We need the wrap-round skin of a small digging bucket: its top, back and floor in one. Positions are in the side view, from the tool pin.

- The top's outer face starts at (-30, 165) and climbs at 14 degrees. Two ears, 10 mm thick, are welded on it from 15 to 250 mm along.
- Two 50 mm square tubes cross the bucket inside the top, centred 40 and 225 mm along it.
- The side plates are 6 mm thick, and the bucket is 300 mm wide over them.
- A cutting edge, 110 mm wide and 12 mm thick, laps 25 mm under the floor. Its tip must lie about 535 mm from the tool pin.
- Struck volume at least 15 litres.
- Wet soil and mortar must fall out.
- The edge can be driven with 22 kN.
- 20 a year.

Sticky material decides the corners. The skin turns from top to back on an inside radius of 55 mm and from back to floor on 70 mm, so the skin itself has no sharp corner to pack. Such wide bends are rolled, from a blank that the laser cuts in 5 mm S355.

The two tubes alone would spoil this. They stand 50 mm into the bucket and make square corners with the top, in a trough 135 mm wide between them and in a pocket between the second tube and the back. Wet mortar would pack there, and the bucket wouldn't empty. So 3 mm strips of the same steel cover these three corners. Two, about 70 mm wide, are welded between the tubes at 45 degrees, from the tubes' inner edges to the skin. The third, about 85 mm wide, is laid parallel to the top, from the second tube's inner face to the back, which it meets at 114 degrees. At 45 degrees it would run into the rolled bend at 103 degrees, and leave a pocket that is nearly as square as before. The strips are drawn with the skin, but go in after the tubes, whose seams they hide. They stop 1 mm short of each side plate and are welded all round, so that nothing creeps in behind them.

The blank is 288 mm wide and fits between the side plates. Its top is 301 mm long to the theoretical corner, which leaves about 262 mm flat for the ears. The floor ends at (-5, 490). With 85 mm of cutting edge beyond it, the tip lies 536 mm from the pin. The section holds about 17 litres once the two tubes are taken off, and about 15.6 with the strips.

The floor lies within 30 degrees of the digging force. The share along it, about 19 kN over 288 × 5 mm, makes 13 MPa, and the side plates back the floor against the rest. The cut edges are broken by 0.25 mm, and the welded bucket is painted.

The part in FreeCAD (millimetres):

```python
"""Bucket shell."""

import math
import FreeCAD as App
import Part
from FreeCAD import Vector

EDGE_BREAK = 0.25  # brushed onto the cut edges of plates that are too large for the tumbler, before welding and paint
BUCKET_HALF = 150
BUCKET_T = 5
BUCKET_SIDE_T = 6
BUCKET_PATH = ((-30, 165), (262, 238, 55), (288, 385, 70), (-5, 490))
STRIP_T, STRIP_GAP = 3, 1  # the gap to each side plate is for the seam
STRIPS = (((116, 4), (65, 55)), ((200, 55), (149, 4)), ((235, 55), (323, 55)))  # along the top, and in from its outer face; each runs into the skin, as its seam does


def heading(a, b):
    return math.degrees(math.atan2(b[1] - a[1], b[0] - a[0]))


def bent(thickness, half, *path):
    """A folded strip, half its width each way, whose metal lies left of a path that bends left; a third number is a bend's own inside radius."""
    points = [Vector(p[0], p[1], -half) for p in path]
    ways = [(b - a).normalize() for a, b in zip(points, points[1:])]
    lefts = [Vector(-way.y, way.x, 0) for way in ways]
    near, far = [], []
    for side, depth in ((near, 0), (far, thickness)):
        side.append(points[0] + lefts[0] * depth)
        for k in range(1, len(path) - 1):
            outside = path[k][2] + thickness
            back = outside * math.tan(ways[k - 1].getAngle(ways[k]) / 2)
            before = points[k] - ways[k - 1] * back
            after = points[k] + ways[k] * back
            centre = before + lefts[k - 1] * outside
            middle = centre + (points[k] - centre).normalize() * (outside - depth)
            side += [before + lefts[k - 1] * depth, middle, after + lefts[k] * depth]
        side.append(points[-1] + lefts[-1] * depth)
    far.reverse()

    edges = []
    for side, other in ((near, far), (far, near)):
        for k in range(0, len(side), 3):
            edges.append(Part.LineSegment(side[k], side[k + 1]).toShape())
            if k + 2 < len(side):  # a bend follows
                edges.append(Part.Arc(side[k + 1], side[k + 2], side[k + 3]).toShape())
        edges.append(Part.LineSegment(side[-1], other[0]).toShape())
    return Part.Face(Part.Wire(edges)).extrude(Vector(0, 0, 2 * half))


def cut_edges(plate):
    """The edges round both skins of the folded plate."""
    tips = [Vector(p[0], p[1], 0) for p in (BUCKET_PATH[0], BUCKET_PATH[-1])]
    edges = []
    for edge in plate.Edges:
        centre = edge.CenterOfMass
        at_side = abs(centre.z) > BUCKET_HALF - BUCKET_SIDE_T - 0.01 and edge.Length > BUCKET_T + 0.01
        at_tip = min((centre - tip).Length for tip in tips) < BUCKET_T + 0.01
        if at_side or at_tip:
            edges.append(edge)
    return edges


shell = bent(BUCKET_T, BUCKET_HALF - BUCKET_SIDE_T, *BUCKET_PATH)

# cut edges broken, for hands, hoses and paint
covered = shell.makeChamfer(EDGE_BREAK, cut_edges(shell))

top = App.Placement(Vector(*BUCKET_PATH[0], 0), App.Rotation(Vector(0, 0, 1), heading(*BUCKET_PATH[:2])))
strips = []
for strip in STRIPS:  # they keep wet mortar out of the corners beside the two tubes, and are welded in after these
    strips.append(bent(STRIP_T, BUCKET_HALF - BUCKET_SIDE_T - STRIP_GAP, *strip).transformed(top.toMatrix()))

result = covered.multiFuse(strips).removeSplitter()
Part.show(result)
```
